A kettle's handle is fastened at the rear to a flat 22 mm across in the vessel's 0.6 mm stainless shoulder, whose normal leans 47° back from the vertical, and this hidden piece makes the connection. From the flat's centre, the handle bears on a plane that starts 4.2 mm down the slope and leans 7° from the normal, toward the vessel's axis; an M3 screw crosses it squarely 10.5 mm up, from the downhill side, through 4.5 mm of handle. The handle's foot leaves room 15 mm wide and 17 mm high for 5 mm behind that plane, and 12.5 mm deep in the lowest 3.5 mm; the worst pull is 60 N straight up, in steam at up to 130 °C, and 100,000 are needed a year.

It has to join stainless sheet and offer a thread, so it is an angle of 304 strip, 1.5 mm thick and 14 mm wide, laser welded along its foot's sides and toe. The upright follows the given plane, 7° off square to the foot.

The pull has a part across the upright: 60 N × sin 40° = 39 N. At 10.5 mm that gives 405 N·mm, and over a section modulus of 14 × 1.5² / 6 = 5.25 mm³ it is 77 MPa. The part along the upright adds some 20 MPa where the foot begins. Together they make 97 MPa, which stays below the steel's yield: about 200 MPa cold, and some 150 MPa at 130 °C.

Three turns of M3 in 1.5 mm of sheet would be few. A collar is drawn from the strip, 1.2 mm past the inner face, so the thread is 2.7 mm long. It points away from the handle, and the face it bears on stays flat. The inner bend radius equals the thickness, and the free corners are rounded by 1 mm. A progressive die does all of it, tapping included.

The model, in CadQuery:

```python
"""Rear bracket. A flat foot, and an upright with a drawn and tapped collar.

The origin is the middle of the foot, on its underside, 3.3 mm up the slope from the centre of the shoulder's flat. X runs up the slope, and Z along the flat's normal.
"""

from math import cos, radians, sin
import cadquery as cq

SPOUT_ANGLE = 40
BRACKET_T, THREAD_D = 1.5, 3  # M3
REAR_SPOT = 47
BRACKET_W, BRACKET_FOOT, BRACKET_H, BRACKET_BEND, BRACKET_CORNER, SCREW_H, THREAD_COLLAR = 14, 9, 16, 1.5, 1, 10.5, 1.2
REAR_LEAN = REAR_SPOT - SPOUT_ANGLE
HEEL_X = -BRACKET_FOOT / 2 - BRACKET_BEND - BRACKET_T


def way(start, angle, length=1):
    return (start[0] + length * cos(radians(angle)), start[1] + length * sin(radians(angle)))


heel = (HEEL_X, 0)
top = way(heel, 90 - REAR_LEAN, BRACKET_H)
half_bend = (90 - REAR_LEAN) / 2
inner_heel = way(heel, half_bend, BRACKET_T / sin(radians(half_bend)))

strip = (
    cq.Workplane("XZ")
    .polyline([
        top,
        heel,
        (BRACKET_FOOT / 2, 0),
        (BRACKET_FOOT / 2, BRACKET_T),
        inner_heel,
        way(top, -REAR_LEAN, BRACKET_T),
    ])
    .close()
    .extrude(BRACKET_W / 2, both=True)
    .edges(cq.selectors.NearestToPointSelector((heel[0], 0, heel[1])))
    .fillet(BRACKET_BEND + BRACKET_T)
    .edges(cq.selectors.NearestToPointSelector((inner_heel[0], 0, inner_heel[1])))
    .fillet(BRACKET_BEND)
)
strip = (
    strip.edges()
    .filter(lambda e: abs(e.Length() - BRACKET_T) < 0.01 and (e.Center().x > 0 or e.Center().z > SCREW_H))
    .fillet(BRACKET_CORNER)
)

screw = way(heel, 90 - REAR_LEAN, SCREW_H)
through = way((0, 0), -REAR_LEAN)
post = cq.Plane(origin=(screw[0], 0, screw[1]), xDir=(0, 1, 0), normal=(through[0], 0, through[1]))
collar = cq.Workplane(post).circle((THREAD_D + BRACKET_T) / 2).extrude(BRACKET_T + THREAD_COLLAR)
thread = cq.Workplane(post).circle(THREAD_D / 2).extrude(BRACKET_T + THREAD_COLLAR, both=True)

result = strip.union(collar).cut(thread)
```
